The nose of a 3 kg floor robot rides on one small swivelling wheel, and that wheel is your part. It turns on a fixed 3 mm steel pin, 10 mm above the floor: a grooved pin, ISO 8740 3 × 18, whose grooves run its full length and raise ridges to about 3.2 across. The fork's holes for it are 2.96. The pin sits in a fork whose cheeks are 13.2 apart at the pin and 12.8 apart at the fork's plate, which lies 12 above the pin. The swivel axis stands 5 mm ahead of the pin.

It carries up to 15 N and rolls at 0.3 m/s, over tiles, wood and rugs, and up onto door sills. It meets grit, hair and some water, must not mark floors, and gets no grease after assembly. Quantity: 50,000 a year.

With the pin 10 mm up, the wheel is 20 across, and it turns at 0.3 / (π × 0.02) = 4.8 turns a second. The pressure on the pin is only 15 / (3 × 12.2) = 0.4 MPa, so a plain bore of 3.16 will do without a bearing. But it needs a smooth pin: the ridges of the grooved one are about 0.04 wider than the bore, and would jam the wheel. A wider bore would turn, but the ridges would scrape it. So the fork's designer is asked to fit a plain pin instead, ISO 2338 3 × 18 in stainless steel, which the fork's 2.96 holes grip too. The bore is drawn for that pin, with 0.16 of play. PA6 is tough against sills and grit, and runs on steel without further grease.

The hub is 12.2 long, which leaves 0.5 to each cheek and keeps the wheel upright. The tread is 12 wide but crowned: it falls by 0.2 at 3 mm from the middle and by 1.6 at its edges. So it touches near its middle and swivels without scrubbing.

Both sides are hollowed down to a web of 2.2, to keep the moulding even. The shape is the same on both sides, so the mould parts in the middle, and the wheel fits either way round.

The model, in build123d:

```python
"""Caster wheel, lying flat: the pin's axis is Z, and z = 0 is the wheel's middle."""

from build123d import *

CASTER_D = 20
PIN_D = 3  # a plain pin, ISO 2338: the ridges of a grooved one would jam in the bore


def poly(*corners):
    """Corners (x, y) or (x, y, radius)."""
    with BuildSketch() as sketch:
        Polygon(*[c[:2] for c in corners], align=None)
        for x, y, r in (c for c in corners if len(c) > 2 and c[2]):
            fillet(sketch.vertices().sort_by_distance((x, y, 0))[0], r)
    return sketch.sketch


def turn(*profile, mode=Mode.ADD):
    """Revolves a profile of (r, z) about Z."""
    add(Solid.revolve(Plane.XZ * poly(*profile).face(), 360, Axis.Z), mode=mode)


r = CASTER_D / 2
half = [(r, 0), (r - 0.2, 3), (r - 1.6, 6), (r - 3, 6), (r - 3.2, 1.1), (3.5, 1.1), (3.3, 6.1), (PIN_D / 2 + 0.08, 6.1)]
with BuildPart() as part:
    turn(*half, *[(x, -z) for x, z in half[:0:-1]])

result = part.part
```
